In the base of an industrial robot, a fixed tube must guard the cables that rise through the main axis and keep the gear grease away from them. It is held in a 56 mm H7 bore through the base's deck, 23 mm long. Heights count upward from the deck's underside. A gear sleeve with a 60 mm bore spins round the tube at about 1,200 rpm, from 67 to 183 mm. A 55 mm lip seal in the turning turret runs on it from 186 to 194 mm, and the turret's bore narrows at 201 mm. Connectors 37 mm across are drawn through during assembly, and the lower end takes a grommet made for a 48 mm hole. There is free room below the deck. 400 tubes a year are needed.

The seal fixes the outside at 55 mm and the grommet fixes the bore at 48. That leaves a 3.5 mm wall, 2.5 mm of air to the spinning sleeve, and ample room for the 37 mm connectors.

I turn it in C45 from thick-walled tube, because the seal needs a smooth, round land, which is ground. The seat is 56.06 mm, so it presses into the H7 bore and holds grease without a gasket. A 60 mm collar, 6 mm high, stops against the deck's underside and sets the height. Above the seat the tube tapers to 55 mm, so the seal's land passes the bore untouched when the tube is pressed in from below.

The top ends at 197 mm, 3 mm above the seal and 4 mm below the narrowing. To lead the seal's lip on, its outer edge tapers to 51 mm, the usual lead-in for this diameter, at 30 degrees to the axis from 193.5 mm up. A taper to only 53.6 mm would be too little: a relaxed 55 mm lip can be as small, so it might catch on the end and be cut. The lip itself touches the tube lower down, at about 188 mm. The bore's edges are chamfered, 1 mm above and 1.5 mm below, to spare the cables.

CAD program (build123d, mm):

```python
"""Cable tube. z counts upward from the floor under the robot; the deck's underside is at z = 165."""

import math
from typing import NamedTuple
from build123d import *

STOCK = 3  # on cast faces that are machined
LEAD = 0.5  # lead-in chamfer
TIGHT = 0.06  # on a seat that is pressed in: twice its bore's tolerance
GLAND_WIDE = 3.2
FACE_GLAND_WIDE, FACE_GLAND_DEEP = 2.5, 1.55  # groove in a flat face for an O-ring with a 2 mm cord: 22% squeeze
PITCH = {3: 0.5, 4: 0.7, 5: 0.8, 6: 1, 8: 1.25, 10: 1.5, 12: 1.75}
DECK_LOW = 165
DECK_SEAT = 190
TUBE_D, TUBE_SEAT, TUBE_COLLAR, TUBE_BORE, TUBE_TOP = 55, 56, 60, 48, 362


def tan(degrees):
    return math.tan(math.radians(degrees))


def oblong(u0, u1, v0, v1, r=0):
    return [(u0, v0, r), (u1, v0, r), (u1, v1, r), (u0, v1, r)]


class Holes(NamedTuple):
    """Holes into the face `on`. kind: drill (through), blind, ream, tap (blind) or tap through; sink: a counterbore's diameter and depth."""
    on: Plane
    at: list
    d: float
    depth: float
    kind: str = "drill"
    sink: tuple = None
    fine: float = None
    passage: float = None  # a grease port is drilled on to this depth

    @property
    def pitch(self):
        return self.fine or PITCH[self.d]

    @property
    def drill(self):
        return round(self.d - self.pitch + 0.001, 1) if "tap" in self.kind else self.d

    @property
    def drilled(self):
        return self.passage or (self.depth + 3 * self.pitch if self.kind == "tap" else self.depth)

    def places(self, down=0):
        return [self.on.location * Location((u, v, -down)) for u, v in self.at]

    def threads(self):
        return [{"male": False, "d": self.d, "pitch": self.pitch, "from": list(a.position), "to": list(b.position)} for a, b in zip(self.places(), self.places(self.depth))]


class Seat(NamedTuple):
    """Bores in line, widest first: (diameter, depth) or, where something fits, (diameter, depth, lead-in). Depth 0 only faces."""
    on: Plane
    steps: list
    above: float = 2 * STOCK + 1


class Flat(NamedTuple):
    """A face milled down to `on` within u0, u1, v0, v1; with `spigot` (diameter, height) a round one stays standing on it."""
    on: Plane
    bounds: tuple
    above: float = 2 * STOCK + 1
    corner: float = 0
    spigot: tuple = None


class Gland(NamedTuple):
    """The groove for an O-ring of this bore, in the face `on`."""
    on: Plane
    ring: float

    @property
    def d(self):
        return self.ring + GLAND_WIDE / 2


def outline(plane, corners):
    """A sketch through corners (u, v), or (u, v, r) with a radius r, or a chamfer if r is negative."""
    with BuildSketch() as sketch:
        Polygon(*[c[:2] for c in corners], align=None)
        for u, v, r in [c for c in corners if len(c) > 2 and c[2]]:
            corner = sketch.vertices().sort_by_distance((u, v, 0))[0]
            fillet(corner, r) if r > 0 else chamfer(corner, -r)
    return plane * sketch.sketch


def turn(profile, on=Plane.XY, mode=Mode.ADD):
    """Revolves corners (diameter, z[, radius]) about the normal of `on`."""
    section = Plane(on.origin, on.x_dir, -on.y_dir)
    revolve(outline(section, [(d / 2, *rest) for d, *rest in profile]), Axis(on.origin, on.z_dir), mode=mode)


def cutters(f):
    """The solids that one machined feature takes away."""
    with BuildPart() as tool:
        if isinstance(f, Holes):
            mouth = [(f.sink[0], STOCK + 1), (f.sink[0], -f.sink[1]), (f.d, -f.sink[1])] if f.sink else [(f.d, 1)]
            point = [(f.drill, -f.depth), (f.drill, -f.drilled), (0, -f.drilled - f.drill / 2 / tan(59))] if f.kind == "tap" else [(0, -f.depth - (f.kind == "blind") * f.d / 2 / tan(59))]
            turn([(0, mouth[0][1]), *mouth, (f.d, -f.depth), *point])
        elif isinstance(f, Seat):
            profile, level = [(0, f.above)], f.above
            for d, depth, *lead in f.steps:
                if lead and level == f.above:
                    profile += [(d + 2 * lead[0], level), (d + 2 * lead[0], 0), (d, -lead[0])]
                else:
                    profile += [(d + 2 * lead[0], level), (d, level - lead[0])] if lead else [(d, level)]
                profile, level = profile + [(d, -depth)], -depth
            turn(profile + [(0, level)], f.on)
        elif isinstance(f, Gland):
            turn(oblong(f.d - FACE_GLAND_WIDE, f.d + FACE_GLAND_WIDE, -FACE_GLAND_DEEP, 1), f.on)
        else:
            extrude(outline(f.on, oblong(*f.bounds, f.corner)), f.above, dir=f.on.z_dir)
            if f.spigot:
                turn([(0, 0), (f.spigot[0], 0), (*f.spigot, -LEAD), (0, f.spigot[1])], f.on, Mode.SUBTRACT)
    return [tool.part.moved(place) for place in f.places()] if isinstance(f, Holes) else [tool.part]


def machine(*features):
    """Cuts flats and seats, then holes, from the part that is being built."""
    for kinds in ((Flat, Seat), (Holes, Gland)):
        if tools := [tool for f in features if isinstance(f, kinds) for tool in cutters(f)]:
            add(tools, mode=Mode.SUBTRACT)


TUBE_TIP, TUBE_TAPER = 51, 3.5  # the top's diameter and the taper's height: 30 degrees to the axis, to lead the seal's lip on
C = -LEAD
CABLE_TUBE = [(TUBE_COLLAR, DECK_LOW - 6, C), (TUBE_COLLAR, DECK_LOW), (TUBE_SEAT + TIGHT, DECK_LOW), (TUBE_SEAT + TIGHT, DECK_SEAT - 2), (TUBE_D, DECK_SEAT), (TUBE_D, TUBE_TOP - TUBE_TAPER), (TUBE_TIP, TUBE_TOP),
              (TUBE_BORE, TUBE_TOP, -1), (TUBE_BORE, DECK_LOW - 6, -1.5)]


def turned(profile, *holes):
    with BuildPart() as piece:
        turn(profile)
        machine(*holes)
    return piece.part


result = turned(CABLE_TUBE)
```
